Three equal bars run under the thin table top of a flooring cutter, from one side rail to the other. Heights are in mm below the top's underside.

- The rails' inner faces are 326 apart. Each has a 3 mm web with a 5.5 hole for every bar, on the bar's centre plane at height 11.
- The top rests on the bar.
- Plastic mouldings stand beside all three bars, from 6.3 off the centre plane outward. Their feet need a ledge at 19.5.
- Worst load: a user's knee, 800 N, at mid-span on one bar.
- The ground is 50 below the top's underside.
- Light weight matters, as the tool is carried by hand.
- Damp building sites.
- 12,000 bars a year.

One section can give the seat, the ledge and the end fixings, so the bar is extruded in 6063-T6, sawn to 326 mm, tapped and anodised.

It is an I-shape 22 mm high with 2.5 mm walls. The upper flange is 12 mm wide and stays clear of the mouldings. The lower one is 24 mm wide and reaches under their feet, with its upper face at 19.5 mm. That gives them 5.7 mm to stand on.

A 9 mm round in the middle of the web holds a 4.2 mm port. It is tapped M5, 21 mm deep at each end, and lines up with the rails' holes, so no brackets are needed.

The knee at mid-span gives 800 x 326 / 4 = 65 Nm. With a second moment of about 9,260 mm⁴ and 12.8 mm to the upper face, that is about 90 MPa, roughly half the yield. The section is the same from end to end, so all three places take the same bar.

The model, in CadQuery:

```python
"""Cross bar. The origin is at its middle, 11 mm below the top's underside, and z points up."""

import cadquery as cq

CORE = {4: 3.3, 5: 4.2, 6: 5, 8: 6.8, 12: 10.2}  # tap drills
SIDES = (-1, 1)  # near, far
BAR_W = 12
BAR_H = 22
BAR_WALL = 2.5
BAR_R, LEDGE_W = 4.5, 24  # the lower flange carries the plastic mouldings
RAIL_Y = 163
BAR_THREAD = 21


def flange(width, z):
    """A flange with rounded long edges, centred at height z."""
    return (
        cq.Workplane("XY", origin=(0, 0, z))
        .box(width, 2 * RAIL_Y, BAR_WALL)
        .edges("|Y")
        .fillet(0.5)
    )


def rod(d):
    """A round rod along the whole bar."""
    return cq.Workplane("XZ").circle(d / 2).extrude(RAIL_Y, both=True)


flange_z = (BAR_H - BAR_WALL) / 2

result = (
    cq.Workplane("XY")
    .box(BAR_WALL, 2 * RAIL_Y, BAR_H)
    .union(flange(BAR_W, flange_z))
    .union(flange(LEDGE_W, -flange_z))
    .union(rod(2 * BAR_R))
    .cut(rod(CORE[5]))
)

for side in SIDES:
    bore = (
        cq.Workplane("XZ", origin=(0, side * RAIL_Y, 0))
        .circle(5 / 2)
        .extrude(side * BAR_THREAD)
    )
    result = result.cut(bore)
```
